This gear takes the drive round the corner of a servo gearbox at 1:1 and 600 rpm. Its partner is a left-hand spiral bevel on a crossing axis at 90°, with 20 teeth, module 2.75, 35° spiral and 12 mm face. Distances run from the crossing. The shaft has a 17.03 mm seat from 18 to 32 mm, with a 5 × 5 × 12 key, and an M6 screw with a 22 mm washer bears at 17.5 mm. At 32 mm stands a bearing whose inner ring is 30 mm across; its outer ring and housing must not be touched. The casing is a 45° cone, from 9 mm radius at 4 mm to 34 mm radius at 29 mm. Torque reaches 41 N m in an emergency stop. The shop has no bevel generator and cannot grind flanks; it needs 1,500 a year.

Without a generating machine the teeth are milled with a ball cutter, which needs round roots. The gear is 16MnCr5, carburised after milling, and its flanks are then smoothed by vibration. Bore and back are ground last.

It is right-handed, with 20 teeth on a 55 mm pitch circle. In a stop the mean tooth force is 41,000 / 23.3 = 1,760 N. Each flank is crowned by 0.01 mm toward both ends, so small errors of position do not load a tooth's edge. Backlash is 0.08 mm.

The rim is cut to 56 mm and clears the casing cone by 1.3 mm. The back stops at 31 mm, and only a 26 mm shoulder goes on to 32 mm to meet the inner ring. The 17 mm bore is a press fit, with a keyway 2.3 mm deep that leaves about 4 mm of metal under the teeth at the small end.

The part in CadQuery (millimetres):

```python
"""Driven bevel gear."""

from math import acos, asin, atan, cos, log, pi, radians, sin, tan
import cadquery as cq

EDGE = 0.5  # lead-in on turned edges
PRESSURE_ANGLE = 20
BEVEL_MODULE, BEVEL_TEETH, BEVEL_FACE, SPIRAL_ANGLE, BEVEL_BACKLASH = 2.75, 20, 12, 35, 0.08  # flanks bear 830 MPa at the rated torque, 1,180 in a stop
BEVEL_ADDENDUM, BEVEL_CROWN = 0.85 * BEVEL_MODULE, 0.01  # each flank falls away toward toe and heel
BEVEL_FLANK, BEVEL_DEDENDUM = 1.8, 2.8  # round roots for a ball cutter, and flanks smoothed by vibration, not lapped
PITCH_CONE = radians(45)
HEEL = BEVEL_MODULE * BEVEL_TEETH / 2 / sin(PITCH_CONE)
TOE = HEEL - BEVEL_FACE
BEVEL_FRONT, BEVEL_WEB, BEVEL_BACK, BEVEL_BORE, BEVEL_D = 17.5, 31, 32, 17, 56
SHOULDER_D = 26
BEVEL_KEY = 5
BEVEL_KEYWAY = 2.3

BEVEL_INSIDE = [(BEVEL_BORE / 2 + EDGE, BEVEL_FRONT), (BEVEL_BORE / 2, BEVEL_FRONT + EDGE),
                (BEVEL_BORE / 2, BEVEL_BACK - EDGE), (BEVEL_BORE / 2 + EDGE, BEVEL_BACK)]


def polar(radius, angle):
    return (radius * cos(angle), radius * sin(angle))


def bevel_gap():
    """A tooth gap as (cone angle, angle from its middle): a spherical involute from above the tip down, then half the round root."""
    base = asin(sin(PITCH_CONE) * cos(atan(tan(radians(PRESSURE_ANGLE)) / cos(radians(SPIRAL_ANGLE)))))
    involute = lambda cone: acos(cos(cone) / cos(base)) / sin(base) - acos(tan(base) / tan(cone))
    cone_at = lambda height: PITCH_CONE + atan(height / HEEL)
    at_pitch = (pi + BEVEL_BACKLASH / BEVEL_MODULE) / (2 * BEVEL_TEETH)
    top = BEVEL_ADDENDUM + EDGE
    cones = [cone_at(top - (top + BEVEL_FLANK) * k / 6) for k in range(7)]
    flank = [(cone, at_pitch + involute(cone) - involute(PITCH_CONE)) for cone in cones]
    root = [(cone_at(-BEVEL_FLANK - (BEVEL_DEDENDUM - BEVEL_FLANK) * sin(radians(a))), flank[-1][1] * cos(radians(a))) for a in (30, 60, 90)]
    return flank, root


def spiral(distance, hand):
    """How far the tooth has wound round the axis at a cone distance; the left-hand gear starts half a pitch on."""
    return hand * tan(radians(SPIRAL_ANGLE)) / sin(PITCH_CONE) * log(2 * distance / (HEEL + TOE)) + (hand < 0) * pi / BEVEL_TEETH


def gap_turn(distance, angle, side, hand):
    """Where a line of the gap lies round the axis, on side +1 or -1 of its middle, with the flank's crowning."""
    crown = BEVEL_CROWN * ((2 * distance - HEEL - TOE) / BEVEL_FACE) ** 2 / (distance * sin(PITCH_CONE))
    return spiral(distance, hand) + side * angle * (1 + crown / (pi / 2 / BEVEL_TEETH))


FACE_SLOPE, BACK_APEX = tan(PITCH_CONE + atan(BEVEL_ADDENDUM / HEEL)), HEEL / cos(PITCH_CONE)
BEVEL_RIM = [(BEVEL_FRONT * FACE_SLOPE, BEVEL_FRONT), (BEVEL_D / 2, BEVEL_D / 2 / FACE_SLOPE),
             (BEVEL_D / 2, BACK_APEX - BEVEL_D / 2), (BACK_APEX - BEVEL_WEB, BEVEL_WEB),
             (SHOULDER_D / 2, BEVEL_WEB), (SHOULDER_D / 2, BEVEL_BACK - EDGE), (SHOULDER_D / 2 - EDGE, BEVEL_BACK)]
hand = 1

flank, root = bevel_gap()
first, last = BEVEL_FRONT - 1, BEVEL_WEB - 1
sections = []
for z in (first + (last - first) * k / 7 for k in range(8)):
    side = lambda rows, way: [polar(z * tan(cone), gap_turn(z / cos(cone), angle, way, hand)) for cone, angle in rows]
    section = (
        cq.Workplane("XY", origin=(0, 0, z))
        .spline(side(flank, 1))
        .spline(side(flank[-1:] + root, 1) + side(root[-2::-1] + flank[-1:], -1))
        .spline(side(flank[::-1], -1))
        .close()
    )
    sections.append(section.val())
gap = cq.Solid.makeLoft(sections)

gaps = (
    cq.Workplane("XY")
    .polarArray(0, 0, 360, BEVEL_TEETH)
    .eachpoint(lambda loc: gap.moved(loc), True)
)
keyway = (
    cq.Workplane("XY", origin=(0, 0, BEVEL_FRONT))
    .box(BEVEL_BORE / 2 + BEVEL_KEYWAY, BEVEL_KEY, BEVEL_BACK, centered=(False, True, False))
)
bevel = (
    cq.Workplane("XZ")
    .polyline(BEVEL_RIM + BEVEL_INSIDE[::-1])
    .close()
    .revolve(360, (0, 0, 0), (0, 1, 0))
    .cut(gaps)
    .cut(keyway)
)

result = bevel
```
